- The face to which a robot's grippers bolt, to ISO 9409-1-40-4-M6: nose 50 h8, recess 25 H7, four M6 and one 6 H7 pin hole on a 40 mm circle.
- Behind it: the last reducer's output, 70 mm across, with a raised pilot 29.96 mm across and 2.5 high, twelve M4 threads on a 61 mm circle, the first 15° from the tool's pin, and opposite that pin a hole for a 4 mm one, 20 mm off the axis.
- The tool face stands 19 mm from the output's face.
- Load: 20 kg, centred 100 mm out and 80 mm off the axis; 56 N m peak about the axis.
- The axis needs a zero mark, in line with the wrist's, 150° from the tool's pin.
- Tools are changed often, in coolant.
- 400 a year.

Steel C45 is the choice because tools come and go: threads and pilot must outlast many changes. Nearly every surface is round, so it is turned, then drilled and tapped.

A disc 70 mm across and 4 mm thick bolts to the reducer. Its twelve M4 heads stand round the 50 mm nose with 2 mm to spare. At 6 kN each and a friction of 0.15 they hold 12 × 6,000 × 0.15 × 0.0305 = 330 N m, far above 56. A pressed 4 mm pin clocks the flange on the reducer.

Coolant would rust bare steel, so it gets 5 µm of nickel. That changes the fits, so the nose is cut to 49.99 mm, the recess to 25.01 and the pin hole to 6.01; plated, they come out at 50, 25 and 6. The bore over the reducer's pilot is cut to 30 and plates to 29.99, which still clears the pilot's 29.96. The hole for the pressed 4 mm pin is cut to 4.01 mm, so that it plates to 4 H7. Cut to 3.97, it would plate to 3.96, at least 0.04 mm tight, where a pressed m6 pin takes about 0.01. The M6 threads are 10 mm deep and blind. A small round notch in the nose's rim marks zero.

CAD program (build123d, mm):

```python
"""Tool flange. z runs out along the axis: the reducer's output face lies on z = 21 and the tool face on z = 40. The tool's pin is on +x."""

import math
from dataclasses import dataclass, replace
from build123d import *

FLANGE_L = 108  # wrist centre to the tool face
LEAD_IN = 0.5  # chamfer on bores and turned edges
PITCH = {3: 0.5, 4: 0.7, 5: 0.8, 6: 1, 8: 1.25, 10: 1.5, 12: 1.75, 14: 2, 16: 2}
TAP_DRILL = {3: 2.5, 4: 3.3, 5: 4.2, 6: 5, 8: 6.8, 10: 8.5, 12: 10.2, 14: 12, 16: 14}
CLEARANCE = {3: 3.4, 4: 4.5, 5: 5.5, 6: 6.6, 8: 9, 10: 11, 12: 13.5, 14: 15.5}
COUNTERBORE = {3: 6.5, 4: 8, 5: 10, 6: 11, 8: 15, 10: 18, 12: 20, 14: 24}
FLUSH_HEAD = 2.24  # ISO 10642: across, in diameters
UP = (Align.CENTER, Align.CENTER, Align.MIN)
FLIP = Rot(180, 0, 0)


def level(z, x=0, y=0):
    """A plane that looks up."""
    return Plane((x, y, z))


def polar(r, angles):
    return [(r * math.cos(math.radians(a)), r * math.sin(math.radians(a))) for a in angles]


def ring(pcd, count, start=0):
    return polar(pcd / 2, [start + 360 * k / count for k in range(count)])


@dataclass(frozen=True)
class Bolts:
    """A pattern of cap screws. Each place lies under a head, with the shank along its -z."""

    places: tuple
    d: int
    length: int
    grip: float  # from the head to the tapped piece
    sink: float = 0  # depth of the counterbore
    through: float = 0  # thickness of the tapped piece, if it is tapped right through
    port: float = 0  # depth of a passage that is drilled on from the thread
    flush: bool = False  # countersunk, ISO 10642: the place lies on top of the head

    @property
    def thread(self):
        return self.through or math.ceil(self.length - self.grip + 1.5 * PITCH[self.d])

    @property
    def drilled(self):
        return self.through or self.port or self.thread + math.ceil(2 * PITCH[self.d])

    @property
    def mouths(self):
        return [p * Pos(0, 0, -self.grip) for p in self.places]

    def at(self, place):
        return replace(self, places=tuple(place * p for p in self.places))


def bolts(plane, points, d, length, grip, back=False, **more):
    """Screws with their heads on a plane; back: they are driven from behind it."""
    return Bolts(tuple(plane.location * Pos(p) * (FLIP if back else Location()) for p in points), d, length, grip, **more)


@dataclass(frozen=True)
class Pin:
    """A parallel pin. Its place lies on a face of the piece that it is pressed into, with z pointing inward."""

    place: Location
    d: int
    length: int
    inside: int

    def at(self, place):
        return replace(self, place=place * self.place)


SW20_OUT_D = 70
SW20_OUT_Z = 21
SW20_PILOT = 30
ZERO_NOTCH, NOTCH_OUT, NOTCH_L = 5, 1, 12  # the axis stands at zero when this notch is in line with the wrist's: across, centre outside the rim, length of the wrist's, which is halved here
J6_ZERO = 150
WRIST_FACE = 68
TOOL_D, TOOL_PCD, TOOL_BORE, TOOL_DISC = 50, 40, 25, 4  # tool face to ISO 9409-1-40-4-M6
NICKEL = 0.005  # the nose, the recess and both pin holes are cut with room for their plating, and are h8 and H7 with it
TOOL_DOWEL = (6 + 2 * NICKEL, -8)
SMALL_DOWEL = (4, 12)
J6_DOWEL = Pin(Pos(-TOOL_PCD / 2, 0, SW20_OUT_Z), *SMALL_DOWEL, 7)
TOOL_BOLTS = bolts(level(SW20_OUT_Z + TOOL_DISC), ring(61, 12, 15), 4, 10, TOOL_DISC)
TOOL_HOLES = bolts(level(FLANGE_L - WRIST_FACE), ring(TOOL_PCD, 4, 45), 6, 8, 0)


def outline(corners, plane=Plane.XY):
    """A face within corners (x, y, radius)."""
    with BuildSketch() as sketch:
        with BuildLine():
            FilletPolyline(*[c[:2] for c in corners], radius=[c[2] for c in corners], close=True)
        make_face()
    return plane * sketch.face()


def posts(plane, points, d, depth, mode=Mode.ADD):
    """Round bosses or bores, from a plane along its normal."""
    with Locations([plane.location * Pos(*p, min(depth, 0)) for p in points]):
        Cylinder(d / 2, abs(depth), align=UP, mode=mode)


def post(plane, d, depth, mode=Mode.ADD):
    posts(plane, [(0, 0)], d, depth, mode)


def spin(profile, plane=Plane.XY, mode=Mode.ADD):
    """Revolves (r, z) or (r, z, radius) about the plane's normal."""
    section = Plane(plane.origin, plane.x_dir, -plane.y_dir)
    revolve(outline([(*p, 0)[:3] for p in profile], section), Axis(plane.origin, plane.z_dir), mode=mode)


def chamfered(profile):
    """An anticlockwise (r, z) profile with its outside corners broken."""
    out = []
    for a, b, c in zip(profile[-1:] + profile[:-1], profile, profile[1:] + profile[:1]):
        u, v = (Vector(b) - Vector(a)).normalized(), (Vector(c) - Vector(b)).normalized()
        corner = b[0] > 0 and u.cross(v).Z > 0.99
        out += [(p.X, p.Y) for p in (Vector(b) - u * LEAD_IN, Vector(b) + v * LEAD_IN)] if corner else [b]
    return out


def clearance(*patterns):
    for b in patterns:
        with Locations(list(b.places)):
            if b.grip:
                Cylinder(CLEARANCE[b.d] / 2, b.grip, align=(Align.CENTER, Align.CENTER, Align.MAX), mode=Mode.SUBTRACT)
            if b.sink:
                Cylinder(COUNTERBORE[b.d] / 2, b.sink, align=UP, mode=Mode.SUBTRACT)
            if b.flush:
                Cone(0, FLUSH_HEAD * b.d / 2, FLUSH_HEAD * b.d / 2, align=(Align.CENTER, Align.CENTER, Align.MAX), mode=Mode.SUBTRACT)


def tapped(*patterns):
    for b in patterns:
        with Locations([m * FLIP for m in b.mouths]):
            Cylinder(b.d / 2, b.thread, align=UP, mode=Mode.SUBTRACT)
            if not b.through:
                Cylinder(TAP_DRILL[b.d] / 2, b.drilled, align=UP, mode=Mode.SUBTRACT)


def pressed(*pins):
    """The tight hole of each pin, H7 once it is plated."""
    for pin in pins:
        post(Plane(pin.place), pin.d + 2 * NICKEL, pin.inside + 2, Mode.SUBTRACT)


def notches(plane, r, angles, length):
    """Round zero notches in a rim of radius r, below the plane."""
    posts(plane, polar(r + NOTCH_OUT, angles), ZERO_NOTCH, -length, Mode.SUBTRACT)


def tool_flange_profile():
    low, top = SW20_OUT_Z, FLANGE_L - WRIST_FACE
    nose, recess = TOOL_D / 2 - NICKEL, TOOL_BORE / 2 + NICKEL
    return chamfered([(SW20_PILOT / 2, low), (SW20_OUT_D / 2, low), (SW20_OUT_D / 2, low + TOOL_DISC), (nose, low + TOOL_DISC), (nose, top), (recess, top), (recess, top - 6),
                      (TOOL_BORE / 2 - 3.5, top - 6), (TOOL_BORE / 2 - 3.5, low + 3), (SW20_PILOT / 2, low + 3)])


with BuildPart() as flange:
    spin(tool_flange_profile())
    clearance(TOOL_BOLTS)
    tapped(TOOL_HOLES)
    post(level(FLANGE_L - WRIST_FACE, TOOL_PCD / 2), *TOOL_DOWEL, Mode.SUBTRACT)
    notches(level(FLANGE_L - WRIST_FACE), TOOL_D / 2, [J6_ZERO], NOTCH_L / 2)
    pressed(J6_DOWEL)

result = flange.part
```
